A small servo motor drives a spur gear inside a robot's elbow, and this part holds it at the right centre distance. With the gear's axis as origin and the gear case's face as z 0, the motor's axis is at x 30. The motor is 76 mm round, with a 30 mm pilot, a 23 mm pinion and four M4 threads on 44 mm, at 45° to x. The case has clearance holes for M6 screws at x −22 and 66, y ±27, and 5 mm dowels at y ±33. A cover fits round it, 80.4 mm wide inside, held from both sides at x 22, z 5 by M4 screws. The motor gives 5.4 N m at its peak, so the teeth push with 0.5 kN. It works in grease and vibration; 100 a year.

The gears run well only if the 30 mm between their axes is kept, so the bore for the motor's pilot and both dowel holes are machined in one set-up. The outline is laser-cut beforehand from 10 mm 6061 plate: 112 x 80 mm with its corners cut off, which fits inside the cover.

The pilot's bore goes straight through at 30 mm and passes the 23 mm pinion. The motor's screws come from the gear side, where the case lies flat against the plate. Their heads are therefore sunk 4.5 mm, which leaves 5.5 mm of plate under each.

Four 6.6 mm holes pass the M6 screws that clamp plate and case together; the two beside the motor leave room for their heads. The 10 mm edge also takes an M4 thread on each side for the cover.

The part in CadQuery (millimetres):

```python
"""J4 motor plate."""

import math
import cadquery as cq

PITCH = {3: 0.5, 4: 0.7, 5: 0.8, 6: 1, 8: 1.25, 10: 1.5, 12: 1.75, 16: 2}  # ISO metric coarse
CLEAR = {3: 3.4, 4: 4.5, 5: 5.5, 6: 6.6, 8: 9, 10: 11, 12: 13.5, 16: 17.5}
COUNTERBORE = {3: 6.5, 4: 8, 5: 9.5, 6: 11, 8: 14.5, 10: 17.5, 12: 20, 16: 30}


def octagon(x0, x1, y0, y1, cut):
    return [(x0 + cut, y0), (x1 - cut, y0), (x1, y0 + cut), (x1, y1 - cut), (x1 - cut, y1), (x0 + cut, y1), (x0, y1 - cut), (x0, y0 + cut)]


SMALL_MOTOR = dict(square=58, length=125, pilot=30, pcd=44, bolt=4, collar=14, collar_to=16, shaft=10, shaft_to=28, key=3, end_bolt=4, cap=22)
MOTOR_PLATE = 10
SPUR_MODULE = 1
SPUR_PINION_TEETH = 21
SPUR_WHEEL_TEETH = 39
SPUR_CENTRES = SPUR_MODULE * (SPUR_PINION_TEETH + SPUR_WHEEL_TEETH) / 2
J4_DOWELS = [(0, -33), (0, 33)]
J4_DOWEL = (5, 16)


def tapped(m, depth, x, y, z):
    """Blind thread into a +y face, with the tap drill running on three pitches to its point."""
    core, floor = (m - PITCH[m]) / 2, -depth - 3 * PITCH[m]
    return (
        cq.Workplane("XY", origin=(x, y, z))
        .polyline([(0, floor - core * math.tan(math.radians(20))), (core, floor), (core, -depth), (m / 2, -depth), (m / 2, 0), (0, 0)])
        .close()
        .revolve(360, (0, 0), (0, 1))
    )


J4_CASE_OUTLINE = octagon(-34, 78, -40, 40, 12)

plate = (
    cq.Workplane("XY")
    .polyline(J4_CASE_OUTLINE)
    .close()
    .extrude(MOTOR_PLATE)
    .edges("|Z")
    .fillet(4)
)

# motor seat, with the screw heads sunk in the underside
plate = (
    plate.faces(">Z")
    .workplane(origin=(SPUR_CENTRES, 0, 0))
    .hole(SMALL_MOTOR["pilot"])
    .faces("<Z")
    .workplane(origin=(SPUR_CENTRES, 0, 0))
    .polarArray(SMALL_MOTOR["pcd"] / 2, 45, 360, 4)
    .cboreHole(CLEAR[SMALL_MOTOR["bolt"]], COUNTERBORE[SMALL_MOTOR["bolt"]], 4.5)
)

# case screws and dowels
plate = (
    plate.faces(">Z")
    .workplane(origin=(22, 0, 0))
    .rarray(88, 54, 2, 2)
    .hole(CLEAR[6])
    .faces(">Z")
    .workplane(origin=(0, 0, 0))
    .pushPoints(J4_DOWELS)
    .hole(J4_DOWEL[0])
)

# hood screws in the two long edges
hood_screw = tapped(4, 9, 22, 40, MOTOR_PLATE / 2)
plate = plate.cut(hood_screw).cut(hood_screw.mirror("XZ"))

result = plate
```
